- The upper drive of a prosthetic index finger runs beside the stub and must reach an axle in the middle joint. This part bridges the two.
- Datum: the bottom of the rail's socket; x forward, y toward the thumb, z up.
- Rail socket: along x, 1.85 mm bore, 3 deep. A 0.8 mm pin crosses it along y at x = 1.4.
- Axle socket: along y, same bore and depth, on the line x = 24.3, z = -3.9, with its bottom at y = 8.6. A 0.8 mm pin crosses it at y = 7.2, tilted 10 degrees from upright, its top to the rear. It sets the timing of a crank.
- With the finger straight, a post of the lower drive crosses underneath between x = 8.5 and 10.5 and rises toward the thumb. As the finger curls through 90 degrees, the post moves about 10 mm forward along the rod.
- Pull: 37 N, acting 13 mm to the side of the rail.
- Sweat; 100 a year.

The path must go inward and down, but must clear the post all through the curl. So the rod runs straight for 14 mm, then dives through a 12 mm bend and turns into the axle through a 3.6 mm one. With the finger curled the post stands under the 12 mm bend, and still clears the wire by more than 1 mm. The last straight is 3.6 mm long, enough to fill the 3 mm socket.

Wire of 1.8 mm fits both bores with 0.05 mm for adhesive. If the rod had to take the whole sideways moment alone, 37 × 13 = 481 N mm on a section modulus of 0.57 mm³ would give 840 MPa. Hard-drawn 301 yields at 1100, so the plain wire holds even then. The pin hole in the rail is weaker, but lies 1.6 mm inside the socket, which shares the bending; that is to be tested.

Bending wire needs only simple formers. A milled rod would waste bar and need several set-ups.

Both ends are cross-drilled 0.8 mm, 1.4 mm from the end. The pins stop the rod turning in its sockets, and the second hole's 10 degree tilt times the crank.

The model, in FreeCAD:

```python
"""Index rod."""

import math

import FreeCAD as App
import Part
from FreeCAD import Vector


def sin(degrees):
    return math.sin(math.radians(degrees))


def cos(degrees):
    return math.cos(math.radians(degrees))


PIN_D = 0.8
SIDE_PLAY = 0.1


class Finger:
    def __init__(self, knuckle, rail):
        self.knuckle = knuckle  # swing axis to middle joint
        self.rail = rail  # base pivot to rear of the rail


RAIL_FAR = 17
INDEX = Finger(57.5, RAIL_FAR)
LEAN, SPREAD = 4.5, 5.5  # the pivots of a pair, along and above each other
LOW = (5.7, -5)
HIGH = (LOW[0] + LEAN, LOW[1] + SPREAD)
RAIL_L = 13.5
RAIL_WALL = 0.8
ROD_D, SOCKET, SOCKET_PIN = 1.8, 3, 1.4  # the cross pins stand so far from the rod's ends
ROD_RISE = RAIL_WALL / 2
ROD_R, ROD_SWEEP, ROD_LEAD, ROD_TURN = 3.6, 12, 6.5, 2.4
OFFSET = 13  # from the drives to the finger's centre line
KNUCKLE = (0, 2.5)
AXLE = (LEAN, KNUCKLE[1] - SPREAD)
CORE_W = 6.7
COLLAR_L = 4
COLLAR_FACE = CORE_W / 2 + SIDE_PLAY / 2
CRANK_ANGLE = 10


def rod_path(finger):
    """Corners and bend radii of the upper drive's rod, from the bottom of its socket in the rail."""
    reach = finger.knuckle + AXLE[0] - (HIGH[0] + finger.rail + RAIL_L - SOCKET)
    dive = AXLE[1] - HIGH[1] - ROD_RISE
    return [
        Vector(0, 0, 0),
        Vector(reach - ROD_LEAD, 0, 0),
        Vector(reach, ROD_TURN, dive),
        Vector(reach, OFFSET - COLLAR_FACE - COLLAR_L + SOCKET, dive),
    ], [ROD_SWEEP, ROD_R]


def rod_pins(finger):
    """Where the rod's two cross holes stand: in the rail, and in the axle's collar."""
    end = rod_path(finger)[0][-1]
    return Vector(SOCKET_PIN, 0, 0), end - Vector(0, SOCKET_PIN, 0)


def filleted_wire(corners, radii):
    """Open polyline with an arc at each inner corner."""
    edges = []
    start = corners[0]
    for before, corner, after, radius in zip(corners, corners[1:], corners[2:], radii):
        back = (before - corner).normalize()
        ahead = (after - corner).normalize()
        half = back.getAngle(ahead) / 2
        setback = radius / math.tan(half)
        arc_start = corner + back * setback
        arc_middle = corner + (back + ahead).normalize() * (radius / math.sin(half) - radius)
        arc_end = corner + ahead * setback
        edges.append(Part.LineSegment(start, arc_start).toShape())
        edges.append(Part.Arc(arc_start, arc_middle, arc_end).toShape())
        start = arc_end
    edges.append(Part.LineSegment(start, corners[-1]).toShape())
    return Part.Wire(edges)


def cross_hole(centre, direction):
    return Part.makeCylinder(PIN_D / 2, 2 * ROD_D, centre - direction * ROD_D, direction)


finger = INDEX

corners, radii = rod_path(finger)
in_rail, in_collar = rod_pins(finger)
path = filleted_wire(corners, radii)
profile = Part.Wire([Part.Circle(Vector(0, 0, 0), Vector(1, 0, 0), ROD_D / 2).toShape()])
rod = path.makePipeShell([profile], True, False)
rod = rod.cut(cross_hole(in_rail, Vector(0, 1, 0)))
rod = rod.cut(cross_hole(in_collar, Vector(-sin(CRANK_ANGLE), 0, cos(CRANK_ANGLE))))

result = rod
Part.show(result)
```
